This part closes the underside of a switchgear bay and carries its control transformer; x and y run from the bay's middle, heights from the part's underside, and 150 are needed a year. It lies on rails with outer faces at x ±521 and y ±941, between corner posts from x 445 and y 899 outward and uprights from y 933, with supports below up to x ±63.5 and from x ±480, and it must block four slots 52 mm wide in the end panels at y ±305, up to copper pads that begin 64 mm up. M8 bolts hold the 70 kg transformer at x 110 and 340, y -605 and -475, and a fuse holder at x 48 and 299, y -740; an 8 mm rod stands at (430, 907), and wires are tied every 203.2 mm at six points on x 430 from y -304.8, three on y 868 from x -101.6, four on y 405 from x -304.8, and at (370, -415).

A single sheet of 3 mm mild steel, laser cut and painted with the frame, does all of this. It is cross-shaped: 1,024 x 1,797 mm, with a part 889 mm wide that runs on to 1,865 mm. That leaves 0.5 mm at posts and uprights and lets the edges rest on the rails.

The slots need no extra covers. Four tabs, 66 mm wide, are bent up from the sheet's own ends. They overlap each slot by 7 mm a side and stop 1 mm below the pad.

Six 9 mm holes take the M8 bolts, and pairs of 7 mm holes take cable ties, so no clips are welded on. The rod's hole is 8.5 mm, as a hole of 8 mm, the rod's own size, won't take the rod if the laser cuts it slightly small.

The transformer's 700 N stands between supports 416 mm apart. The worst moment is 272 N x 140 mm = 38 N m. Spread over about 300 mm of sheet, that is 85 MPa.

The model, in FreeCAD:

```python
"""Floor."""

import FreeCAD as App
import Part
from FreeCAD import Vector
from math import cos, radians

X, Y, Z = Vector(1, 0, 0), Vector(0, 1, 0), Vector(0, 0, 1)
SHEET = 3
CLEAR = {4: 4.5, 6: 6.6, 8: 9, 10: 11, 12: 13.5}  # clearance hole for each thread
BAY_X, BAY_Y, BAY_BOTTOM = 521, 941, 17
POST = (76, 50)
POST_Y = 924
POST_IN = BAY_X - POST[0]
POST_FACE = POST_Y - POST[1] / 2
RAIL_H = 76
FLOOR_Z = BAY_BOTTOM + RAIL_H
MID_POST_T = 8
MID_POST_FACE = BAY_Y - MID_POST_T
SCREW_PITCH = 203.2
GROUND_PAD, GROUND_PAD_Z, GROUND_PADS = (33, 50, 110), 212, (-305, 305)

CPT_Y, FUSE_Y = -540, -740
CORE_X = (15, 425)
CPT_FEET, CPT_FOOT_Y = (110, 340), 65
ARCH_BOLTS = (48, 299)
TIE_HOLE = 7
TIE_PITCH = 14
LACING_ROD = (430, BAY_Y - 34)
LACING_D = 8
TIE_ROW = [(k + 0.5) * SCREW_PITCH for k in range(-4, 4)]
HEATER_TIE_Y = 868
TIES = [  # cable ties through pairs of holes: the point on the sheet, and the way of the wires
    *((LACING_ROD[0], y, Y) for y in TIE_ROW[2:]),
    *((x, y, X) for y, row in ((HEATER_TIE_Y, TIE_ROW[3:6]), (GROUND_PADS[1] + 100, TIE_ROW[2:6])) for x in row),
    (CORE_X[1] - 55, CPT_Y + 125, Y),
]


def sheet(length, width):
    """A flat sheet centred on the origin, with its underside at z = 0."""
    return Part.makeBox(length, width, SHEET, Vector(-length / 2, -width / 2, 0))


def folded_tab(s, y):
    """A tab bent up at the side s (-1 or 1) of the floor, centred on y."""
    half = GROUND_PAD[1] / 2 + 8
    top = GROUND_PAD_Z - GROUND_PAD[2] / 2 - 1 - FLOOR_Z
    r_in, r_out = SHEET, 2 * SHEET
    bend_x, bend_z = BAY_X - r_out, r_out
    c = cos(radians(45))

    def p(x, z):
        return Vector(s * x, y - half, z)

    edges = [
        Part.LineSegment(p(POST_IN, 0), p(bend_x, 0)),
        Part.Arc(p(bend_x, 0), p(bend_x + r_out * c, bend_z - r_out * c), p(BAY_X, bend_z)),
        Part.LineSegment(p(BAY_X, bend_z), p(BAY_X, top)),
        Part.LineSegment(p(BAY_X, top), p(BAY_X - SHEET, top)),
        Part.LineSegment(p(BAY_X - SHEET, top), p(BAY_X - SHEET, bend_z)),
        Part.Arc(p(BAY_X - SHEET, bend_z), p(bend_x + r_in * c, bend_z - r_in * c), p(bend_x, SHEET)),
        Part.LineSegment(p(bend_x, SHEET), p(POST_IN, SHEET)),
        Part.LineSegment(p(POST_IN, SHEET), p(POST_IN, 0)),
    ]
    return Part.Face(Part.Wire([e.toShape() for e in edges])).extrude(Y * (2 * half))


def hole(d, x, y):
    return Part.makeCylinder(d / 2, SHEET + 2, Vector(x, y, -1), Z)


floor = sheet(2 * (BAY_X - 3 * SHEET), 2 * POST_FACE - 1)
# these tabs close the end panels' slots below the copper pads
tabs = [folded_tab(s, y) for s in (-1, 1) for y in GROUND_PADS]
floor = floor.multiFuse(tabs + [sheet(2 * POST_IN - 1, 2 * MID_POST_FACE - 1)]).removeSplitter()

holes = [hole(CLEAR[8], x, CPT_Y + d) for x in CPT_FEET for d in (-CPT_FOOT_Y, CPT_FOOT_Y)]
holes += [hole(CLEAR[8], x, FUSE_Y) for x in ARCH_BOLTS]
holes.append(hole(LACING_D + 0.5, *LACING_ROD))  # the rod still goes in if the laser cuts slightly small
for x, y, along in TIES:
    across = Z.cross(along)
    for d in (-TIE_PITCH / 2, TIE_PITCH / 2):
        holes.append(hole(TIE_HOLE, x + d * across.x, y + d * across.y))

result = floor.cut(holes)
Part.show(result)
```
